To strip a pipette's tip, a motor-driven slide inside the frame must push a collar outside it. This part links them. Datum: the frame's lower face; mm.
- Slide: flange 15.6 across, underside 31.3 above the datum at home. It drops 7; the first 2.5 must move nothing.
- Frame: two slots, 4.4 wide and 2.8 radially, centred 6.55 either side of the axis, through a 2.5 floor. The bore above is 16.2 or more; a spring 8.6 across fills its middle. Below the datum stands a nose 10 across.
- Collar: internal thread 18 x 1, rim 1.8 below the datum. Users unscrew it with 200 N mm.
- Return spring: 14.8 outside, 0.7 wire, round the nose, pushing up with 2.1 to 2.9 N.
- Surrounding ring: 20.5 clear.
- Push: 18 N to strip a tip, 75 N if the motor stalls on a stuck one.
- 5,000 a year.

Two prongs through the frame's floor join the inside to the outside. The part is injection moulded in acetal, which slides on the frame without grease.

The prongs are 28.8 mm long and so end 2.5 mm below the slide's flange at home, which gives the free travel. At the root they are 4 mm wide, 0.2 mm clear of the slots a side. They also stop the pusher from turning: 200 N mm on the collar puts 200 / 13.1 = 15 N on each.

A stall puts 37.5 N on a prong's end, 6.5 mm² in section, or 5.8 MPa. Bending is the weaker point. With its end free, a prong would buckle at roughly 30 N. Friction under the flange steadies it, but a stalled push is to be tested.

Below the floor, a 1.8 mm flange with a 10.3 mm bore runs on the nose, and the collar's rim seats against it. The threaded skirt is 6 mm long, and its 15.3 mm bore centres the return spring.

CAD program (CadQuery, mm):

```python
"""Pusher. z = 0 is the frame's lower face, and z points down, toward the tip. Stations run the same way, from the top of the pipette's head."""

import cadquery as cq

FRAME_END = 145.5
NOSE_D = 10
SLIDE_TOP = 96.2
SLIDE_FLANGE = (2, 4.5)
RISE = 13.5
FREE_RUN = 2.5
SLIDE_X = SLIDE_TOP + RISE
SLEEVE_X = 147.3
SLEEVE_THREAD = 18
PUSHER_R = 9.6
PRONG_R, PRONG, PRONG_X = 6.55, (4, 2.5), SLIDE_X + SLIDE_FLANGE[1] + FREE_RUN


def turned(profile, start=0):
    """Revolves (radius, station) points about z, with z = 0 at the station start."""
    return (
        cq.Workplane("XZ")
        .polyline([(r, x - start) for r, x in profile])
        .close()
        .revolve(360, (0, 0, 0), (0, 1, 0))
    )


back = PRONG_R + PRONG[1] / 2 - 0.05
prongs = (
    cq.Workplane("XY")
    .pushPoints([(0, -PRONG_R), (0, PRONG_R)])
    .rect(*PRONG)
    .extrude(PRONG_X - FRAME_END, taper=0.5)
    .intersect(turned([(0, PRONG_X), (back - 0.26, PRONG_X), (back, FRAME_END), (0, FRAME_END)], FRAME_END))  # the prongs' backs follow the frame's bore
)
sleeve = turned([(NOSE_D / 2 + 0.15, FRAME_END), (PUSHER_R, FRAME_END), (PUSHER_R, SLEEVE_X), (SLEEVE_THREAD / 2, SLEEVE_X), (SLEEVE_THREAD / 2, SLEEVE_X + 6), (7.75, SLEEVE_X + 6),
                 (7.65, SLEEVE_X), (NOSE_D / 2 + 0.15, SLEEVE_X)], FRAME_END)

result = sleeve.union(prongs)
```
